At the tip of each arm of a test-head fork, a hub turns on a fixed axle and carries one side of the head. We build 40 hubs a year, all alike.

Take the face toward the head as datum. Two sealed ball bearings 30 × 62 × 16 mm sit side by side, the first flush with that face; their outer rings turn with the hub. A mounting plate with a 44 mm hole is screwed to this face. On the driven side, a chain sprocket with a 66 mm bore is screwed to the opposite face. Both have six M6 holes on a 76 mm circle. The arm's cover has a 90 mm hole for the hub to pass through.

Loads: 1.2 kN across the axle, up to 2.5 kN along it when the fork stands on edge, and 150 N m from the sprocket, 200 at peak. The chain pulls at a radius of 60.7 mm, which adds 2.5 kN across the axle on the driven side, 3.3 at peak. Two limit switches inside the arm need a small steel flag on the rim, 6 mm high, 21 mm from the datum and midway between two screw holes.

The hub is a short sleeve, turned and bored from aluminium bar in one chucking, so that bore and face run true to each other.

The outer rings turn under a load that stays in one direction, so they would creep in a loose seat. I bore it 0.012 mm under 62 mm for a light press. It is 32 mm deep for both bearings, and a 3 mm lip with a 54 mm eye closes the far end. The mounting plate's smaller hole shuts them in from the other side, so thrust is taken both ways without a circlip. That makes the hub 35 mm long.

An outside diameter of 88 mm leaves 1 mm all round in the cover. The six screw holes then have 4 mm to the bearing seat and 3 mm to the rim. They go right through and are tapped M6 for 15 mm from each face. At peak, each sprocket screw passes on 200/0.038/6 = 0.9 kN from the torque and 3.3/6 = 0.55 kN from the chain's pull. Where the two line up, that is 1.4 kN, or about 70 MPa over the thread's 20 mm², which a steel screw bears easily.

A radial M6 thread takes a screw as the flag.

The model, in FreeCAD:

```python
"""Hub. Stands on z = 0, the face that takes the hub plate."""

import math
import FreeCAD as App
import Part
from FreeCAD import Vector

UP = Vector(0, 0, 1)
DOWN = Vector(0, 0, -1)
PITCH = {3: 0.5, 4: 0.7, 5: 0.8, 6: 1, 8: 1.25, 10: 1.5, 12: 1.75, 16: 2, 20: 2.5}
LEAD_IN = 0.5
BALL_6206 = (30, 62, 16, 40)
HUB_D, HUB_L, HUB_CIRCLE, HUB_EYE, HUB_FLAG = 88, 35, 76, 54, (165, 14)
HUB_SEAT = BALL_6206[1] - 0.012  # M7, for outer rings that turn; the hub plate shuts them in
OVERRUN = 1  # how far a drill starts outside the face


def spots(points, z=0):
    return [Vector(x, y, z) for x, y in points]


def circle(d, count, start=0):
    return [(d / 2 * math.cos(a), d / 2 * math.sin(a)) for a in (math.radians(start) + math.tau * k / count for k in range(count))]


def drilled(shape, d, places, depth, way=UP):
    """Holes from places into a face that looks along way."""
    for place in places:
        shape = shape.cut(Part.makeCylinder(d / 2, depth + OVERRUN, place + way * OVERRUN, -way))
    return shape


def tapped(shape, size, places, depth, way=UP):
    return drilled(shape, size, places, depth, way)


def seat(shape, d, place, depth, way=UP):
    """A bore that takes a pin or a bearing, with its lead-in."""
    shape = drilled(shape, d, [place], depth, way)
    return shape.cut(Part.makeCone(d / 2 + LEAD_IN, d / 2, LEAD_IN, place, -way))


HUB_SCREWS = circle(HUB_CIRCLE, 6, 15)

hub = Part.makeCylinder(HUB_D / 2, HUB_L)
hub = seat(hub, HUB_SEAT, Vector(0, 0, 0), 2 * BALL_6206[2], DOWN)
hub = drilled(hub, HUB_EYE, [Vector(0, 0, HUB_L)], HUB_L + OVERRUN)
hub = drilled(hub, 6 - PITCH[6], spots(HUB_SCREWS, HUB_L), HUB_L + OVERRUN)
hub = tapped(hub, 6, spots(HUB_SCREWS), 15, DOWN)
hub = tapped(hub, 6, spots(HUB_SCREWS, HUB_L), 15)

flag_angle = math.radians(HUB_FLAG[0])
flag_way = Vector(math.cos(flag_angle), math.sin(flag_angle), 0)
hub = tapped(hub, 6, [flag_way * (HUB_D / 2) + Vector(0, 0, HUB_L - HUB_FLAG[1])], 8, flag_way)

result = hub
Part.show(result)
```
